We need the piece that fixes a toothed belt to a sliding door's carrier, 12,000 a year. It also signals the end of travel.

Depth counts inward from the carrier's outer face, the other distances forward from the belt pulley's centreline. The belt is 6 wide, 2.4 thick, 3 mm pitch, and lies 4.8 to 10.8 deep. Its tooth tips face the centreline, 14.65 ahead of it.

The carrier's edge is 19.5 ahead. Its M3 threads are 25 ahead, 12 apart along the belt. The mounting plate behind the belt is 13 deep. Outside, another carrier passes 5 from the datum face.

An inductive switch sits on the centreline with its face 3.5 deep. It sees any metal within 5 mm that covers its 7 mm disc; its housing reaches 11 ahead. The door's height is set first, so the belt's teeth may stand anywhere within a pitch. Pull: 60 N.

Clamp and switch flag can be one piece if it is metal. At 12,000 a year, zinc die casting forms the teeth, jaws and slots in one shot.

A 2 mm plate lies on the carrier. With a 1.65 mm button head it stands 3.65 mm proud, inside the 5 mm allowed. The plate runs on 6 mm past the centreline, so it covers the switch's disc at a 3.5 mm gap.

Two jaws reach 11.5 mm inward, 0.7 past the belt and 1.5 short of the mounting plate. The plain one backs the belt and clears the carrier's edge by 0.45 mm. The other has five teeth, 0.9 mm high, which share 60 N at 12 N each; it clears the switch housing by 1.65 mm. Both taper by 0.6 degrees to leave the die.

The screw slots allow 1.5 mm either way, a whole tooth pitch, so the belt always finds a groove.

The model, in CadQuery:

```python
"""Belt clamp. Two jaws astride the belt, the inner one toothed; its slots take up a whole tooth's pitch. x = 0 on the carrier's outer face, y = 0 on the pulley's centreline; depth runs toward -x, and forward is -y."""

import math
import cadquery as cq

DRAFT = 0.6  # degrees, on both jaws
SLOPE = math.tan(math.radians(DRAFT))
CARRIER_END = 12
BELT_PITCH = 3
BELT_T = 2.4
PULLEY_ROOT_D = 29.3
BELT_CLAMP_SCREW = (-25, 6)
FLAG_REACH = 6
CLEAR = {3: 3.4, 4: 4.5, 5: 5.5, 6: 6.6, 8: 9}  # ISO 273 medium

root, back, reach = -PULLEY_ROOT_D / 2, -PULLEY_ROOT_D / 2 - BELT_T, -11.5


def rib(k):
    return [(back - 2 + k, k - 9), (back - k, k - 9), (back - k, 9 - k), (back - 2 + k, 9 - k)]


def jaw(k):
    teeth = [
        (root - depth + k, n * BELT_PITCH + z)
        for n in range(-2, 3)
        for depth, z in ((0, k / 2 - 0.9), (0.9, k / 2 - 0.4), (0.9, 0.4 - k / 2), (0, 0.9 - k / 2))
    ]
    return [(root + k, k - 9), *teeth, (root + k, 9 - k), (root + 2 - k, 9 - k), (root + 2 - k, k - 9)]


def drafted(profile):
    """A drafted jaw that rises from the plate to its reach."""
    return (
        cq.Workplane("YZ")
        .polyline(profile(0)).close()
        .workplane(offset=reach)
        .polyline(profile(-reach * SLOPE)).close()
        .loft(ruled=True)
    )


low = BELT_CLAMP_SCREW[0] - 4.5
plate = (
    cq.Workplane("YZ")
    .moveTo((low + FLAG_REACH) / 2, 0)
    .rect(FLAG_REACH - low, 2 * CARRIER_END)
    .extrude(2)
    .edges("|X").fillet(1.5)
)
slots = (
    cq.Workplane("YZ")
    .pushPoints([(BELT_CLAMP_SCREW[0], z) for z in (-BELT_CLAMP_SCREW[1], BELT_CLAMP_SCREW[1])])
    .slot2D(BELT_PITCH + CLEAR[3], CLEAR[3], 90)
    .extrude(2)
)

result = plate.cut(slots).union(drafted(rib)).union(drafted(jaw))
```
